Slot sensors beside a linear axis tell the drive where the carriage is. The carriage needs a blade that interrupts their beams.

Datum: x and y from the carriage's middle, z from the mounting face on the carriage.

- Mounting: a notch 14 mm long in x, 3 deep, with an M3 thread at x 0, y −21.5. The tool lies on z 3; the screw's head is 1.65 high.
- The carriage's side is at y −26.
- Sensor slots: 5 mm wide, centred on y −34.2, open at the top; jaws end at z −2.5 and the slot's floor is at z −11.5.
- When the carriage is 5.5 mm short of its stops, the near limit's beam stands at x −6.8 and the far limit's at x 12.8. The blade must just reach them, and still cover them at the stops.
- 500 mm/s, no contact; 4,500 beams, 1,500 carriages a year.

The two switching points fix the blade's ends, x −6.8 and x 12.8, so it is 19.6 mm long. The notch takes only 14 mm. The mounting leg is therefore 13.6 mm wide, with 0.2 mm of play at each side of the notch, and the blade runs on 6 mm past it as a nose on one side.

Steel sheet, DC01, 1 mm thick, is cut by laser and bent once. With the screw's head on top the stack is 2.65 mm, which stays under the tool. In the 5 mm slot the blade has 2 mm free on each side.

The leg reaches out over the jaws, 2.5 mm above them, and the blade hangs down 9.5 mm, ending 2 mm above the slot's floor. The nose is 6.5 mm high and lies below the bend, so the bend line stays straight and short. The inner bend radius is 1 mm. Zinc plating keeps rust off.

The model, in CadQuery:

```python
"""Sensor flag. The mounting leg's underside lies on z = 0, in the carriage's notch; the blade hangs below."""

import cadquery as cq

CLEARANCE = {2.5: 2.9, 3: 3.4, 4: 4.5}
BASE_W = 51
HALF_W = BASE_W / 2
TOOL_ROWS = 43
NOTCH_Z = 49
SENSOR_W = 13.4
SHIM_T = 2
SENSOR_Y = -HALF_W - SHIM_T
BEAM_Y = SENSOR_Y - SENSOR_W / 2
FLAG_L, FLAG_T, FLAG_R, FLAG_Z0, FLAG_ROOT_Y = 13.6, 1, 1, 39.5, -17.7
FLAG_NOSE_L, FLAG_NOSE_H = 6, 6.5  # the blade runs on toward the far limit, below the bend

FLAG_Y = BEAM_Y - FLAG_T / 2

drop = FLAG_Z0 - NOTCH_Z
flag = (
    cq.Workplane("YZ")
    .moveTo(FLAG_ROOT_Y, 0)
    .lineTo(FLAG_ROOT_Y, FLAG_T)
    .lineTo(FLAG_Y + FLAG_T + FLAG_R, FLAG_T)
    .tangentArcPoint((FLAG_Y, -FLAG_R), relative=False)
    .lineTo(FLAG_Y, drop)
    .lineTo(FLAG_Y + FLAG_T, drop)
    .lineTo(FLAG_Y + FLAG_T, -FLAG_R)
    .tangentArcPoint((FLAG_Y + FLAG_T + FLAG_R, 0), relative=False)
    .close()
    .extrude(FLAG_L / 2, both=True)
)
nose = cq.Workplane("XY", origin=(0, FLAG_Y, drop)).box(
    FLAG_L / 2 + FLAG_NOSE_L, FLAG_T, FLAG_NOSE_H, centered=False
)
screw_hole = (
    cq.Workplane("XY", origin=(0, -TOOL_ROWS / 2, 0))
    .circle(CLEARANCE[3] / 2)
    .extrude(FLAG_T)
)

result = flag.union(nose).cut(screw_hole)
```
